Large tiles overhang the narrow bed of a tile cutter. A swinging arm on each side holds them level and folds away for carrying.

Heights are from the ground; distances are from the arm's pivot.

- The pivot stands 19 mm out from the base's straight side. The arm turns on a flat shelf 10 mm up, held by a shoulder screw from below with 9 mm of M6 thread.
- The shelf's back, 4 mm thick, lies on the base's side and rises to 26 mm. Two screws hold it, and their heads stand out under the arm, up to 19.3 mm.
- A 3 mm pad is glued on top, and its face must be level with the bed, at 33 mm.
- Folded, the arm lies along the base in either direction. One way, a fence block blocks the path 282 mm from the pivot.
- It should reach as far out as this allows.
- Load: 180 N, the weight of a whole large tile, anywhere along it, without loading the pivot as a cantilever.
- Knocks, grit and rain.
- 40,000 a year, the same piece for both sides.

Reach comes first. The arm's end lies 278 mm from the pivot, 4 mm short of the fence block when folded. At 28 mm wide it leaves 5 mm to the base's side at the pivot, of which the shelf's back takes 4 mm, so the arm passes it with about 1 mm to spare and can't be wider there.

A leg near the tip stands on the ground, so the arm is a beam on two supports. With 180 N in the middle, the bending moment is 180 x 269 / 4 = 12,100 N·mm and the stress about 63 MPa, well below the 160 MPa at which die-cast A380 yields.

The top is at 30 mm, under the pad. Below it the arm is a shallow tray 10 mm deep, with a 2.5 mm deck, side walls of about 4.5 mm and cross ribs that split it into five bays. Its underside, at 20 mm, passes 0.7 mm above the heads of the shelf's screws. The leg and the head are cored from above to avoid thick lumps, and the pad hides the openings.

A boss reaches down to the shelf and gives the screw 10 mm of thread. The arm is symmetrical about its length, so one die serves both sides. Powder coat keeps the weather off.

The model, in FreeCAD:

```python
"""Support arm."""

import math

import FreeCAD as App
import Part
from FreeCAD import Vector

CORE_DRAFT, WALL = 2.5, 2.5
DECK = 27
PAD_T = 6
BED = DECK + PAD_T
ARM_L = 264
ARM_W = 28
ARM_SKIRT = 20
ARM_PAD_T = 3
ARM_DECK = BED - ARM_PAD_T
ARM_WALL = 4.5
SEAT_TOP = 10

Z_AXIS = Vector(0, 0, 1)


def boss(x, d, z, taper):
    """A round boss that is d across at z[0] and narrows toward z[1]."""
    height = abs(z[1] - z[0])
    tip = d / 2 - height * math.tan(math.radians(taper))
    direction = Vector(0, 0, 1 if z[1] > z[0] else -1)
    return Part.makeCone(d / 2, tip, height, Vector(x, 0, z[0]), direction)


def wedge(length, width, height, taper):
    """A block along X, centred on the origin, whose long sides lean inward."""
    base = width / 2
    top = base - height * math.tan(math.radians(taper))
    x = -length / 2
    profile = Part.makePolygon([
        Vector(x, -base, 0),
        Vector(x, base, 0),
        Vector(x, top, height),
        Vector(x, -top, height),
        Vector(x, -base, 0),
    ])
    return Part.Face(profile).extrude(Vector(length, 0, 0))


def sector(x, y, r, height, taper, start, sweep):
    """A slice of a cone about (x, y), from the angle start through sweep."""
    tip = r - height * math.tan(math.radians(taper))
    cone = Part.makeCone(r, tip, height, Vector(0, 0, 0), Z_AXIS, sweep)
    return cone.rotated(Vector(0, 0, 0), Z_AXIS, start).translated(Vector(x, y, 0))


def edges_at(shape, z):
    """The edges that lie at height z."""
    return [e for e in shape.Edges if all(abs(v.Z - z) < 1e-5 for v in e.Vertexes)]


ARM_LEG_X = -ARM_L - 5


def arm_casting():
    bay = (ARM_L - 14) / 5
    height = ARM_DECK - ARM_SKIRT
    arm = wedge(ARM_L, ARM_W, height, 2).multiFuse([
        sector(ARM_L / 2, 0, ARM_W / 2, height, 2, -90, 180),
        sector(-ARM_L / 2, 0, ARM_W / 2, height, 2, 90, 180),
    ]).removeSplitter()
    arm = arm.makeFillet(0.4, edges_at(arm, height))
    arm = arm.translated(Vector(-ARM_L / 2, 0, ARM_SKIRT))

    length, width, corner = bay - 2.5, ARM_W - 2 * ARM_WALL, 4
    height = ARM_DECK - WALL - ARM_SKIRT
    x, y = length / 2 - corner, width / 2 - corner
    across = wedge(2 * y, length, height, 4).rotated(Vector(0, 0, 0), Z_AXIS, 90)
    pocket = wedge(2 * x, width, height, 4).multiFuse([
        across,
        sector(x, y, corner, height, 4, 0, 90),
        sector(-x, y, corner, height, 4, 90, 90),
        sector(-x, -y, corner, height, 4, 180, 90),
        sector(x, -y, corner, height, 4, 270, 90),
    ]).removeSplitter()
    pocket = pocket.makeFillet(1, edges_at(pocket, height))
    pocket = pocket.translated(Vector(-12 - length / 2, 0, ARM_SKIRT))
    for k in range(5):  # bays between ribs
        arm = arm.cut(pocket.translated(Vector(-k * bay, 0, 0)))

    leg = boss(ARM_LEG_X, 15, (ARM_SKIRT, 0), 2)
    leg = leg.makeFillet(2, edges_at(leg, 0))
    return (
        arm.fuse(boss(0, 18.5, (ARM_SKIRT, SEAT_TOP), CORE_DRAFT))
        .fuse(leg)
        .cut(boss(ARM_LEG_X, 9, (ARM_DECK, 4), CORE_DRAFT))  # cores the leg
        .cut(boss(0, 12.5, (ARM_DECK, ARM_SKIRT), CORE_DRAFT))  # cores the head
    )


result = arm_casting().cut(Part.makeCylinder(6 / 2, ARM_DECK)).removeSplitter()
Part.show(result)
```
